Two folding blades are joined to a drone's motor by this part, at up to 4,200 rpm and 7 N m. The motor's flat top, 38 mm across, is the datum. It has four M4 threads on a 26 mm circle, at 45° to the line of the blades, and a 16 mm round shaft head, 2 mm high, in the middle. Each blade turns on an 8 mm shoulder screw 32 mm from the axis, and pulls outward with 3.3 kN. Its root is 32 mm wide, rounded about the screw, and with washers and spring it stacks 15.9 mm high. A 4 mm plate with the same holes closes the stacks from above and takes half the pull. Below the hub, each screw's washer and M6 nut hang beside the flat top in a window of the motor's bell, where the thread reaches 11 mm below the datum. The blades must fold at least 90° to either side and stop there. Outdoors, wet; 1,200 a year.

The part needs a floor under both blades and a post between them that carries the upper plate. I mill both from one piece of 7075, so nothing can shift and upset the balance.

The floor is 5 mm thick, with 12 mm radius ends round 8.1 mm holes. Across a hole, (24 - 8.1) x 5 = 80 mm² carries half of 3.3 kN, which is about 21 MPa.

The post rises to 20.9 mm, just the floor plus the 15.9 mm stack. It is 30 mm wide along the blades, which leaves 1 mm to the rounded roots as they turn. Across the blades it is 40 mm, and its rounded corners meet the flat side of a root at about 93°, so the post is the fold's stop as well. A 16 mm bore centres the hub on the shaft head, and four 4.5 mm holes pass the screws down to the motor.

The part in CadQuery (millimetres):

```python
"""Hub."""

import math
import cadquery as cq

CLEAR = {3: 3.4, 4: 4.5, 5: 5.5, 6: 6.6}
SHAFT_HEAD = (16, 2)
HUB_PCD = 26
HUB_T = 5
HUB_POST = (30, 40)
HUB_POST_R = 4.2
BLADE_PIVOT = 32
BLADE_HOLE = 8.1
ROOT_T = 10
HUB_END_R = 12
BLADE_WASHER, BLADE_SPRING = (8.4, 24, 2), (8.4, 15, 0.8, 1.9)  # DIN 137 B as fitted; it is 3 high when free, and takes up the scatter of root and washers
ROOT_SEAT = HUB_T + BLADE_SPRING[3] + BLADE_WASHER[2]
HUB_H = ROOT_SEAT + ROOT_T + BLADE_WASHER[2]


def polar(length, angle):
    return length * math.cos(math.radians(angle)), length * math.sin(math.radians(angle))


HUB_SCREWS = [polar(HUB_PCD / 2, 45 + 90 * k) for k in range(4)]


def hub_post(height):
    return cq.Workplane("XY").rect(*HUB_POST).extrude(height).edges("|Z").fillet(HUB_POST_R)


arms = cq.Workplane("XY").slot2D(2 * BLADE_PIVOT + 2 * HUB_END_R, 2 * HUB_END_R).extrude(HUB_T)

plate = (
    hub_post(HUB_T)
    .union(arms)
    .edges("|Z")
    .filter(lambda e: abs(abs(e.Center().y) - HUB_END_R) < 1e-3 and abs(e.Center().x) < BLADE_PIVOT - 1)
    .fillet(3.2)
)

hub = (
    plate.union(hub_post(HUB_H))
    .faces(">Z")
    .workplane(origin=(0, 0, 0))
    .pushPoints(HUB_SCREWS)
    .hole(CLEAR[4])
    .faces(">Z")
    .workplane(origin=(0, 0, 0))
    .pushPoints([(-BLADE_PIVOT, 0), (BLADE_PIVOT, 0)])
    .hole(BLADE_HOLE)
    .faces(">Z")
    .workplane(origin=(0, 0, 0))
    .hole(SHAFT_HEAD[0])
)

result = hub
```
